Each side of a mobile robot's steel chassis has a rocker that carries a drive wheel and a caster. This part is the fixed pivot on which the rocker swings.

All distances run outward from the chassis rib's inner face.

- The rib fills 0 to 8 mm and a lug 54 to 66 mm. Both are mild steel plates with 30.3 mm holes in line.
- The rocker turns on two flanged bronze bushes at 66 to 92 and 110 to 136 mm, bore 30.02 mm when fitted. Wanted play: 0.04 to 0.08 mm.
- A washer of 42 mm with an M10 screw keeps the rocker on; it must sit 0.5 mm clear of the outer bush.
- Motion: 1.5° each way, as tiles pass.
- Load: 2,500 N across the axis, acting at 118 mm, since the drive wheel stands outside the rocker; shocks double it.
- The rocker must slide off outward for service.
- Twenty a year.

The pivot never leaves the chassis, so it is a plain bar welded into rib and lug. That calls for a weldable steel; S355 has strength to spare. The inner bush's flange runs against the lug's outer face, so the bar is welded to the lug on its inner face only, at 54 mm. The load acts 64 mm outside that weld: 2,500 × 64 = 160 N m on 2,640 mm³ is 61 MPa, and 121 MPa in a shock.

One diameter from end to end saves turning. Bright bar is sawn to 136.5 mm, which puts the end face 0.5 mm beyond the outer bush, and ground to 29.96 mm. That leaves 0.06 mm in the bushes and still slips into the 30.3 mm plate holes. Chamfers of 0.3 mm protect the bushes as the rocker slides on.

The outer end has an M10 thread 20 mm deep. Its drilled hole stops 46 mm short of the lug's outer face, so it does not weaken the loaded section.

The model, in FreeCAD:

```python
"""Pivot stub. Welded into side rib and lug, clear of its ground journal.

x counts from the robot's middle; the rib's inner face lies at x = 284.
"""

import FreeCAD as App
import Part
from FreeCAD import Vector

PX = Vector(1, 0, 0)
NX = Vector(-1, 0, 0)
PITCH = {3: 0.5, 4: 0.7, 5: 0.8, 6: 1, 8: 1.25, 10: 1.5, 12: 1.75}
LEAD_IN = 0.3


def rod(d, spot, way, length):
    return Part.makeCylinder(d / 2, length, spot, way)


def drill(shape, d, spots, way, depth):
    for spot in spots:
        shape = shape.cut(rod(d, spot, way, depth))
    return shape


def tap(shape, m, spots, way, depth):
    """Blind tapped holes, drilled three pitches deeper than the thread."""
    shape = drill(shape, m, spots, way, depth)
    return drill(shape, m - PITCH[m], spots, way, depth + 3 * PITCH[m])


PLATE_T = 12
RIB_X = 284
PIVOT_D = 30
PIVOT_PLAY = 0.04
LUG_X = 338
BOSS_X = (LUG_X + PLATE_T + 2, 418)
BUSH_FLANGE = 2
STUB_END = BOSS_X[1] + BUSH_FLANGE + 0.5

p = rod(PIVOT_D - PIVOT_PLAY, Vector(RIB_X, 0, 0), PX, STUB_END - RIB_X)
p = p.makeChamfer(LEAD_IN, [e for e in p.Edges if isinstance(e.Curve, Part.Circle)])
p = tap(p, 10, [Vector(STUB_END, 0, 0)], NX, 20)

result = p
Part.show(result)
```
